Between the steel tail of a small 12 V motor and the encoder board behind it, something must hold the board square and keep its solder joints off the metal. From the motor's axis: the tail is 24.4 mm across, with a boss 6.4 mm in diameter and 1.5 mm high. Two solder tags, 1.6 mm wide and 5.5 mm long, stand 9 mm out on opposite sides and must reach through the 1.6 mm board to be soldered. A quarter turn from them, 8.7 mm out, a row of six connector pins at 2 mm pitch sticks 1.8 mm out of the board toward the motor. The job takes 600 a year.

Thickness is the main choice, and it is bounded on both sides. The pins need more than 1.8 mm, while the 5.5 mm tags must still come through the board. At 3 mm the pins stay 1.2 mm off the steel, and the tags stand 5.5 - 3 - 1.6 = 0.9 mm proud for soldering.

Acetal sheet insulates, comes in 3 mm and is cut by laser, so the part is one flat profile with no tooling.

- The outside matches the 24.4 mm tail, which gives the board a wide, square seat.
- A 6.7 mm bore clears the boss.
- Each tag has a notch 3 mm wide, open to the edge, so the hot tag stays 0.7 mm from the plastic on either side.
- One opening 13 mm wide takes the whole row of pins.

The soldered board traps the disc, so it needs no fixing of its own.

The model, in CadQuery:

```python
"""Insulator. Seats the board square on the motor's tail, with notches for the tags and for the socket's soldered tails"""

import cadquery as cq

RIGHT, LEFT = -1, 1
SIDES = (RIGHT, LEFT)
CAN_D = 24.4
TAIL_BOSS_D = 6.4
TAG_R = 9
INSULATOR_T, INSULATOR_BORE = 3, TAIL_BOSS_D + 0.3  # the thickness keeps the connector's pins 1.2 off the motor's steel end
TAG_NOTCH, LEG_NOTCH = 3, (7, 13)  # width; from, width


leg_notch = (
    cq.Workplane("XY")
    .box(CAN_D, LEG_NOTCH[1], INSULATOR_T, centered=(False, True, False))
    .edges("|Z")
    .fillet(1)
    .translate((LEG_NOTCH[0], 0, 0))
)

insulator = (
    cq.Workplane("XY")
    .circle(CAN_D / 2)
    .circle(INSULATOR_BORE / 2)
    .extrude(INSULATOR_T)
    .pushPoints([(0, side * (TAG_R + CAN_D) / 2) for side in SIDES])
    .slot2D(CAN_D - TAG_R + TAG_NOTCH, TAG_NOTCH, 90)
    .cutBlind(INSULATOR_T)
    .cut(leg_notch)
)

result = insulator
```
